Design the piece that closes the top of a table frame's leg and joins it to the upper frame. The leg is a 50.8 mm square steel tube with a 3.18 mm wall, welded centrally underneath. Above lies a flat steel pad, 86 × 56 mm and 20 mm thick, with four M6 threads, 12 mm deep, on a 72 × 40 mm grid about the leg's axis. M6 × 16 screws come up from below with washers 12 mm across and 1.6 mm thick. Together the two weldments scatter by up to 1 mm. The joint carries about 850 N downward, indoors; 1,200 a year.

The load passes straight from pad to tube, about 1.4 MPa in the leg's wall, so welding and screwing decide the shape. I cut a flat plate, 86 × 62 × 6 mm, from mild steel by laser. The 62 mm leaves 5.6 mm in front of and behind the tube for a fillet weld; the pad's own 56 mm would leave only 2.6.

The four holes are 8 mm for M6 screws, which gives 1 mm of play every way and takes up the scatter. They are drilled in a jig after welding, so heat can't shift them. On the 72 mm spacing a washer ends 4.6 mm from the tube, clear of a modest bead, and 1 mm inside the plate's edge.

Through washer and 6 mm plate, a 16 mm screw still has 8.4 mm in the pad, more than its own diameter. The corners are rounded to 2 mm, and the plate is powder coated with the leg.

The model, in FreeCAD:

```python
"""Leg plate."""

import FreeCAD as App
import Part
from FreeCAD import Vector

PLATE_T = 6
PLATE_R = 2
PAD_W = 86
LEG_PLATE_L = 62
LEG_SCREW_HOLE = 8
LEG_SCREW_GRID = (72, 40)
LEG_SCREW_PLACES = [
    Vector(x * LEG_SCREW_GRID[0] / 2, y * LEG_SCREW_GRID[1] / 2, 0)
    for x in (-1, 1)
    for y in (-1, 1)
]

flat = Part.makeBox(PAD_W, LEG_PLATE_L, PLATE_T, Vector(-PAD_W / 2, -LEG_PLATE_L / 2, 0))
corners = [
    e for e in flat.Edges
    if e.BoundBox.ZLength > PLATE_T / 2
]
flat = flat.makeFillet(PLATE_R, corners)

holes = [
    Part.makeCylinder(LEG_SCREW_HOLE / 2, PLATE_T + 2, p - Vector(0, 0, 1))
    for p in LEG_SCREW_PLACES
]
flat = flat.cut(holes)

result = flat
Part.show(result)
```
